To show contact wear, a pointer must ride on the moving stem of each of a contactor's three poles and be fitted from the front once the parts below it are bolted up. Heights count from the lower end of the stem's hexagon, with the contacts open: the hexagon is 17 mm across flats and 5 mm high, corners to left and right, between a copper shunt below and a wider flange above; a white scale plate, 13.8 mm wide and 1.3 mm thick near its foot, has its front there 26.8 mm ahead of the axis and its lower edge 6 mm up; and the cover's inner face is 29.4 mm ahead, with a window whose lower edge is 9 mm up. The stem rises 2 mm on closing and up to 3.2 mm with worn contacts, the pointer must be out of sight when open and keep the stem from turning, and 15,000 are needed a year.

The pointer is a fork that snaps onto the hexagon, with an arm forward to the scale. Black nylon shows against white, and without glass it can flex as it snaps on. Everything draws along the stem's axis, so a plain two-plate mould makes it.

- **Fork.** Its tips reach 1.2 mm behind the hexagon's corners, so each springs out about 0.6 mm in fitting. The cover passes some 0.7 mm in front, too close for the fork to work off again. At 4.9 mm high it has 0.1 mm of play on the stem. Hold the contacts open to fit it: on a closed stem its top would stand 6.9 mm up, 0.9 mm too high to pass under the scale.
- **Tip.** It stands 8.8 mm up, 0.2 mm below the window. Open, the view is all white; closed, the tip shows, and wear lifts it further.
- **Slot.** Cheeks on both sides of the scale leave about 0.3 mm each, which keys the stem against turning. The slot's floor is 3.8 mm below the scale, so 0.6 mm remains after the full 3.2 mm rise.

The model, in CadQuery:

```python
"""Wear indicator. Clips on the hexagon once the shunt is tight. Its pointer rises into the window as the pole closes, and keys the stem to the scale.

The hexagon's lower end is at z = -14, on the stem's axis; the front is -y."""

import math

import cadquery as cq

DRAFT, PLAY = 0.5, 0.2
WINDOW = (6.4, 10)
RING_Z = (13.5, 27.5)
BELLOWS_L = 20
FLANGE_T = 2.5
HEX = 17
HEX_H = 5
BELLOWS_Z = RING_Z[0] - BELLOWS_L
STEM_END = BELLOWS_Z - FLANGE_T - HEX_H
SCALE_X = 7
SCALE_Y = (-26.9, -25.4)
POINTER_Z = -WINDOW[1] / 2 - PLAY


def block(x, y, z):
    """A box from -x to x and over the span y, drafted so that it narrows from z[0] to z[1]."""
    return (
        cq.Workplane("XY", origin=(0, (y[0] + y[1]) / 2, z[0]))
        .rect(2 * x, y[1] - y[0])
        .extrude(z[1] - z[0], taper=DRAFT)
    )


face, top, side = SCALE_Y[0] - 1.8, STEM_END + HEX_H - 0.1, SCALE_X + 1.7

pointer = (
    cq.Workplane("XY", origin=(0, 0, STEM_END))
    .circle(23 / 2)
    .extrude(top - STEM_END, taper=DRAFT)
    .union(block(5, (face + 1, 0), (STEM_END, STEM_END + 2.2)))
    .union(block(side, (face, SCALE_Y[1] + 0.6), (STEM_END, POINTER_Z)))
    .cut(block(SCALE_X + PLAY, (face + 1.4, SCALE_Y[1] + 2), (POINTER_Z, STEM_END + 2.2)))
)

hexagon = (
    cq.Workplane("XY", origin=(0, 0, STEM_END))
    .polygon(6, (HEX + 0.2) / math.cos(math.pi / 6))
    .extrude(HEX_H, taper=DRAFT)
)
opening = cq.Workplane("XY", origin=(0, 1.2, STEM_END)).box(
    2 * HEX, HEX - 1.2, HEX_H, centered=(True, False, False)
)

result = pointer.cut(hexagon).cut(opening)
```
